Inside the sliding lid of a pool cleaner, a sprung bolt keeps it from coming off. Datum: the lid's outer face at the thumb slider's middle; y runs up the slope, depths go inward.
- Slider's stem: 7 x 8 mm, tapering to 6.8 x 7.8 mm at its end, centred at y = 5, ending 11 mm deep, with a pilot hole for a 3.5 x 13 mm screw.
- The lid's inner pad is 3.8 mm deep.
- Catch under a fixed bridge: edge at y = 29.5, underside 5.0 mm deep. Engage 4 mm; the slider draws back 5 mm.
- Spring: 5 mm outside, 4 mm bore, 17 mm free, 13 mm fitted between y = -15.5 and -2.5, 7.2 mm deep. Behind it a 2 mm fork with a 3.8 mm notch.
- The lid closes at 45° to the bolt's travel and must latch by itself.
- A 30 N pull on the lid puts 42 N inward on the tip.
- Wet; 30,000 a year.

The bolt slides, snaps and takes a small bending load under water, which suits moulded acetal.

It is a channel 14 mm wide, narrowing to 9 mm at the tip and cored from below. That leaves side walls of about 2.5 mm under a top of 3.7 mm, which thins to 2.3 mm at the tip. Its top runs 0.15 mm under the lid's pad. The tip reaches y = 33.5, so it laps the bridge by 4 mm. There is 0.3 mm of play at the bridge's edge and 0.8 mm at the very tip, a lead-in for springing under. The end face is raked 10°, and the bridge pushes it back as the lid closes.

A pocket takes the slider's stem, with the screw through its 2.2 mm floor. The pull of 42 N acts 24.5 mm from the stem, or 1.0 N·m. Beside the pocket two walls of 3.4 x 9.2 mm carry it at about 11 MPa.

A 3.4 mm rod guides the spring. At 18.5 mm it is longer than the free spring, so its tip finds the fork before the spring has to be squeezed.

The part in build123d (millimetres):

```python
"""Bolt. A channel of acetal, whose rod carries the spring. The bridge's edge pushes its end back as the lid slides home, and its tapered tip springs under the bridge.
The origin is the brief's datum, with Z outward. Places named _U and _V count from elsewhere in the cleaner: y = U + 13, z = V - 57.7."""

from math import radians, tan
from build123d import *

WALL = 2.5
DRAFT = 1
SCREW = (3.5, 13)
NOSE_V = 58.5
SLIDER_U = -13
SLIDER_SEAT_V = NOSE_V - 0.8
LATCH_BITE = 4
LATCH_RAMP = 10
LATCH_PLAY = 0.15
CATCH_PLAY, CATCH_LEAD = 0.3, 0.5  # under the bridge's edge, and so much more at the bolt's tip
BOLT_PAD_V, BOLT_W, BOLT_T, BOLT_TIP_W, BOLT_TAIL_U = SLIDER_SEAT_V - 3.8, 14, 2.2, 9, -15.5
STEM_W, STEM_L, STEM_H, STEM_U = 7, 8, 11, -8
BRIDGE_U = 16.5
BRIDGE_V = 52.7
SPRING_FREE = 17
SPRING_V = 50.5
ROD_D = 3.4
ROD_L = SPRING_FREE + 1.5


def slope(angle):
    return tan(radians(angle))


def turned(profile):
    """A ring or plug about Z, from (radius, height) points."""
    with BuildPart() as ring:
        with BuildSketch(Plane.XZ):
            with BuildLine():
                Polyline(profile, close=True)
            make_face()
        revolve(axis=Axis.Z)
    return ring.part


def across(outline, half, draft=0):
    """A side outline, drawn out to both sides along X."""
    with BuildPart() as slab:
        with BuildSketch(Plane.YZ):
            with BuildLine():
                Polyline(outline, close=True)
            make_face()
        extrude(amount=half, both=True, taper=draft)
    return slab.part


def raised(outline, z0, z1, draft=0, true_at=None):
    """A plan outline, drawn up or down from z0 to z1, narrowing by the draft; it has its size at true_at."""
    with BuildPart() as slab:
        with BuildSketch(Plane.XY.offset(z0)):
            with BuildLine():
                Polyline(outline, close=True)
            make_face()
            if true_at is not None:
                offset(amount=abs(true_at - z0) * slope(draft), kind=Kind.INTERSECTION)
        extrude(amount=abs(z1 - z0), dir=(0, 0, z1 - z0), taper=draft)
    return slab.part


BOLT_TIP_Y, BOLT_TIP_Z, ROD_Z = BRIDGE_U + LATCH_BITE - SLIDER_U, BRIDGE_V - CATCH_PLAY - CATCH_LEAD - SLIDER_SEAT_V, SPRING_V - SLIDER_SEAT_V

top, stem, under = BOLT_PAD_V - LATCH_PLAY - SLIDER_SEAT_V, STEM_U - SLIDER_U, -STEM_H - BOLT_T
shoulder, tail, land = BRIDGE_U - 7 - SLIDER_U, BOLT_TAIL_U - SLIDER_U, BOLT_TIP_Z + CATCH_LEAD
chin = (BOLT_TIP_Y - 5 * slope(LATCH_RAMP), BOLT_TIP_Z - 5)
half = [(BOLT_W / 2, tail), (BOLT_W / 2, shoulder - 4), (BOLT_TIP_W / 2, shoulder + 1), (BOLT_TIP_W / 2, BOLT_TIP_Y + 1)]
with BuildPart() as bolt:
    for end in (top, under):
        add(raised(half + [(-x, y) for x, y in half[::-1]], ROD_Z, end, DRAFT))
    add(across([(tail - 1, top + 1), (tail - 1, under), (chin[0] - 5, under), chin, (BOLT_TIP_Y, BOLT_TIP_Z), (BOLT_TIP_Y - LATCH_BITE, land), (shoulder + 1.5, land), (shoulder - 1, top + 1)], BOLT_W), mode=Mode.INTERSECT)
    with BuildSketch(Plane.XY.offset(under)):  # cored out to a channel
        inner = [(x - WALL, min(max(y, stem + STEM_L / 2 + WALL), chin[0] - WALL)) for x, y in half]
        Polygon(*inner, *[(-x, y) for x, y in inner[::-1]], align=None)
    extrude(amount=ROD_Z - 0.4 - under, taper=DRAFT, mode=Mode.SUBTRACT)
    with BuildSketch(Plane.XY.offset(top)):
        with Locations((0, stem)):
            RectangleRounded(STEM_W + 0.2, STEM_L + 0.2, 0.8)
    extrude(amount=-STEM_H - top, taper=DRAFT, mode=Mode.SUBTRACT)
    with Locations((0, stem, -STEM_H)):
        Hole(SCREW[0] / 2 + 0.15, BOLT_T)
    with Locations(Pos(0, tail, ROD_Z) * Rot(90, 0, 0)):
        add(turned([(0, -0.5), (ROD_D / 2, -0.5), (ROD_D / 2, ROD_L - 1.2), (ROD_D / 2 - 0.8, ROD_L), (0, ROD_L)]))

result = bolt.part
```
